Glue passes through this part on its way from a cartridge to a dispensing valve. Heights count from the inner floor of the pressure holder. That floor is 10 thick and has an M22 x 1.5 thread right through; a flat sealing ring, 22 x 27 x 1.5, goes beneath it. Above, the cartridge's soft plastic nozzle, M15 x 1.5 and 15 long, ends at height 2 and must seal there. Below hangs a valve of 27 mm diameter with a G1/8 port 9 deep and a 1 mm sealing ring. The holder is at 6 bar. The operator unscrews a cartridge many times a shift, while this part and the valve stay put. It must resist adhesives and solvent, and hold little glue. The need is 400 a year.

All interfaces share one axis, so the part is turned from bar. Stainless 303 stands up to glue and solvent and cuts well.

A body 28 wide and 12.5 high presses the sealing ring against the floor's underside, and the M22 thread above it draws it tight. Two flats, 24 across and 7 high, take a spanner, so it can be set harder than a hand turns a cartridge.

The nozzle's socket is 13 deep in a neck of 20, which leaves 2.3 mm of wall at its thinnest. Being shallower than the nozzle is long, it lets the nozzle's end land on the socket's floor and seal there, before the cartridge's shoulder touches anything. A relief at the bottom lets the thread run out.

Below, a G1/8 stud 8 long fits the valve's port. The glue bore is 4 mm over 34 mm, so only 0.4 ml stays behind.

The model, in FreeCAD:

```python
"""Cartridge adapter. It stays in the holder's base and carries the valve; each new cartridge is screwed into it from above.

Here z = 0 is the underside of the 28 mm body, 24 below the holder's inner floor.
"""

import FreeCAD as App
import Part
from FreeCAD import Vector

NOZZLE_D = 15
NOZZLE_L = 15
CARTRIDGE_Z = 17
HOLDER_FLOOR = 10
RELIEF = 3
G18 = 9.73
PORT_D = 22
PORT_NECK = 19.7
PORT_SEAL_T = 1.5
ADAPTER_D, ADAPTER_BODY, ADAPTER_SOCKET, ADAPTER_DEPTH, ADAPTER_STUD, ADAPTER_FLATS, GLUE_BORE = 28, 12.5, 20, 13, 8, 24, 4
ADAPTER_Z = -HOLDER_FLOOR - PORT_SEAL_T - ADAPTER_BODY
ADAPTER_L = CARTRIDGE_Z - NOZZLE_L + ADAPTER_DEPTH - ADAPTER_Z
LEAD_IN = 0.5


def turned(*profile):
    """Revolves (diameter, z) points about z."""
    points = [Vector(d / 2, 0, z) for d, z in profile]
    half = Part.Face(Part.makePolygon(points + points[:1]))
    return half.revolve(Vector(0, 0, 0), Vector(0, 0, 1), 360)


ADAPTER_NECK = (8.4, 2)
socket_floor = ADAPTER_L - ADAPTER_DEPTH

adapter = turned(
    # stud
    (GLUE_BORE, -ADAPTER_STUD), (G18 - 2 * LEAD_IN, -ADAPTER_STUD), (G18, -ADAPTER_STUD + LEAD_IN),
    (G18, -ADAPTER_NECK[1]), (ADAPTER_NECK[0], -ADAPTER_NECK[1]), (ADAPTER_NECK[0], 0),
    # body and port
    (ADAPTER_D, 0), (ADAPTER_D, ADAPTER_BODY), (PORT_NECK, ADAPTER_BODY), (PORT_NECK, ADAPTER_BODY + RELIEF),
    (PORT_D, ADAPTER_BODY + RELIEF), (PORT_D, -ADAPTER_Z - 1), (ADAPTER_SOCKET, -ADAPTER_Z),
    (ADAPTER_SOCKET, ADAPTER_L - LEAD_IN), (ADAPTER_SOCKET - 2 * LEAD_IN, ADAPTER_L),
    # socket, down to the glue bore
    (NOZZLE_D, ADAPTER_L), (NOZZLE_D, socket_floor + RELIEF), (NOZZLE_D + 0.4, socket_floor + RELIEF),
    (NOZZLE_D + 0.4, socket_floor), (GLUE_BORE, socket_floor),
)

for x in (-ADAPTER_D, ADAPTER_FLATS / 2):  # spanner flats
    adapter = adapter.cut(Part.makeBox(ADAPTER_D - ADAPTER_FLATS / 2, ADAPTER_D, 7, Vector(x, -ADAPTER_D / 2, 0)))

result = adapter
Part.show(result)
```
